Design a replaceable blade for a robotic mower's cutting disc. Three of them hang on the disc and swing out as it turns at 2,800 rpm, in either direction. They must fold back freely when they meet a stone or a root.

The pivots lie at 61.5 mm radius. Each is a shoulder screw 5.5 mm in diameter, with a head of 8.5 mm, and leaves 1.2 mm between head and disc. The blades should sweep a circle of about 180 mm; a guard wall stands at 97 mm radius. They cut fresh grass daily, wet and often sandy, and must not rust. Owners change them with one key and would like to do so rarely. A lighter blade does less harm to whatever it hits. Need: 60,000 a year, plus spares.

Little mass and a lasting edge both point to thin hardened strip. I stamp it from 0.6 mm stainless 420, which resists rust, then harden it and grind both long edges to 20°.

The blade is 35 x 18 mm. Hung by one hole, its tip reaches 61.5 + 10.5 + 17.5 = 89.5 mm, for the 180 mm circle, and stays 7 mm inside the guard. A second hole, 21 mm from the first, lets the owner turn the blade end for end. With two edges and two holes it has four lives.

The 5.8 mm holes leave 0.3 mm on the shoulder, and the blade fills half of the 1.2 mm gap, so it swings freely even with some dirt.

It weighs 2.4 g. At 2,800 rpm it pulls with 0.0024 × 0.072 × 293² = 15 N. The steel beside the hole, about 6 mm², sees under 3 MPa.

The part in CadQuery (millimetres):

```python
"""Blade. Two holes and two edges give it four lives.

The origin is the middle of its lower face, 72 mm from the disc's axis when the blade has swung out; x runs along the blade.
"""

import math
import cadquery as cq

BLADE = (35, 18, 0.6)
BLADE_HOLES = 21
BLADE_HOLE = 5.8
BLADE_BEVEL = 20


length, width, t = BLADE
run = t / math.tan(math.radians(BLADE_BEVEL))

section = (
    cq.Workplane("YZ")
    .polyline([(-width / 2, 0), (width / 2, 0), (width / 2 - run, t), (run - width / 2, t)])
    .close()
    .extrude(length / 2, both=True)
)

blade = (
    cq.Workplane("XY")
    .box(length, width, t, centered=(True, True, False))
    .edges("|Z")
    .fillet(1)
    .faces(">Z")
    .workplane(origin=(0, 0, t))
    .pushPoints([(BLADE_HOLES / 2, 0), (-BLADE_HOLES / 2, 0)])
    .hole(BLADE_HOLE)
    .intersect(section)
)

result = blade
```
